- Turns the three-roller rotor of a pump head at up to 600 rpm. Distances run forward from the head's back.
- Ball bearings 17 × 30 × 7 mm at 5–12 and 60–67 mm, tight on the shaft.
- Two discs, bore 20 mm, 6 mm thick, pressed on at 13.5–19.5 and 52.5–58.5 mm. The front disc must also find three roller pins, whose tips reach 58.5 mm, before it grips.
- Drive hub behind: front face at 2 mm, a 16 mm bore 3.5 mm deep, then a 6 mm wide slot down to −10 mm.
- A second head may be stacked 70 mm further forward. The rear end of its identical shaft must then be driven by the front end of this one.
- Torque up to 6.1 N·m; 400 N sideways between the discs.
- Liquid may leak on it. 200 a year.

The two ends settle the design: each shaft must drive the next, so the rear end is a tang and the front end a slot to match.

- **Tang:** 5.4 mm thick on a 16 mm tail, ending at −9.5 mm. Full torque twists it with 6,100 / (0.267 × 16 × 5.4²) = 49 MPa.
- **Slot:** 6 mm wide and 8 mm deep. The 0.6 mm of play absorbs the offset of a stacked head.
- **Material:** 17-4PH stainless, bought already aged. It is strong, stands leaks and needs no heat treatment after the fits are cut.
- **Middle:** a 24 mm collar sets the discs 33 mm apart. Their seats are 20.04 mm for a press fit.
- **Front disc:** ahead of its seat lies a 19.9 mm pilot, on which the disc turns freely. The pins enter it before the last 4 mm bite.
- **Bearing seats:** 17.005 mm, each against a shoulder.

It is turned from both ends in collets, then tang and slot are milled.

The part in CadQuery (millimetres):

```python
"""Rotor shaft. The front disc turns freely on a pilot until the three pins have entered it."""

import cadquery as cq

TUBE_Z = 36
FACE_Z = 70
DISC_T = 6
DISC_BORE = 20
DISC_SPAN = 33
DISC_Z = (TUBE_Z - DISC_SPAN / 2 - DISC_T, TUBE_Z + DISC_SPAN / 2)
SHAFT_BEARING = (17, 30, 7)
BEARING_Z = (5, 60)
SHAFT_END = 68
STACK_SLOT = (6, 8)
TAIL_D, TANG_T, TANG_Z = 16, STACK_SLOT[0] - 0.6, SHAFT_END - FACE_Z + 0.5  # a stacked head's tang has the play of its screws
SHAFT_TAIL = TANG_Z - STACK_SLOT[1]
HUB_Z = 2


def turned(*profile):
    """A solid of revolution about z, through (diameter, z)."""
    return (
        cq.Workplane("XZ")
        .polyline([(d / 2, z) for d, z in profile])
        .close()
        .revolve(360, (0, 0, 0), (0, 1, 0))
    )


def flats(across, start, length):
    """The cutter for a pair of flats on a round piece."""
    return (
        cq.Workplane("XY", origin=(0, 0, start))
        .pushPoints([(s * (across / 2 + 5), 0) for s in (-1, 1)])
        .rect(10, 20)
        .extrude(length)
    )


seat, hub, pilot, tail = SHAFT_BEARING[0] + 0.005, DISC_BORE + 0.04, DISC_BORE - 0.1, TAIL_D - 0.03
rear, front = BEARING_Z[0] + SHAFT_BEARING[2], BEARING_Z[1]
shaft = turned(
    (0, SHAFT_TAIL), (tail - 1, SHAFT_TAIL), (tail, SHAFT_TAIL + 0.5), (tail, HUB_Z + 0.5), (seat, HUB_Z + 1.5), (seat, rear),
    (hub - 0.6, rear), (hub, rear + 1), (hub, DISC_Z[0] + DISC_T), (24, DISC_Z[0] + DISC_T), (24, DISC_Z[1]), (hub, DISC_Z[1]),
    (hub, DISC_Z[1] + 4), (pilot, DISC_Z[1] + 4.5), (pilot, front), (seat, front), (seat, SHAFT_END - 0.5), (16, SHAFT_END), (0, SHAFT_END),
)
slot = cq.Workplane("XY", origin=(0, 0, SHAFT_END - STACK_SLOT[1])).rect(STACK_SLOT[0], 20).extrude(10)
shaft = shaft.cut(slot)  # drives a second, stacked head
shaft = shaft.cut(flats(TANG_T, SHAFT_TAIL, STACK_SLOT[1]))

result = shaft
```
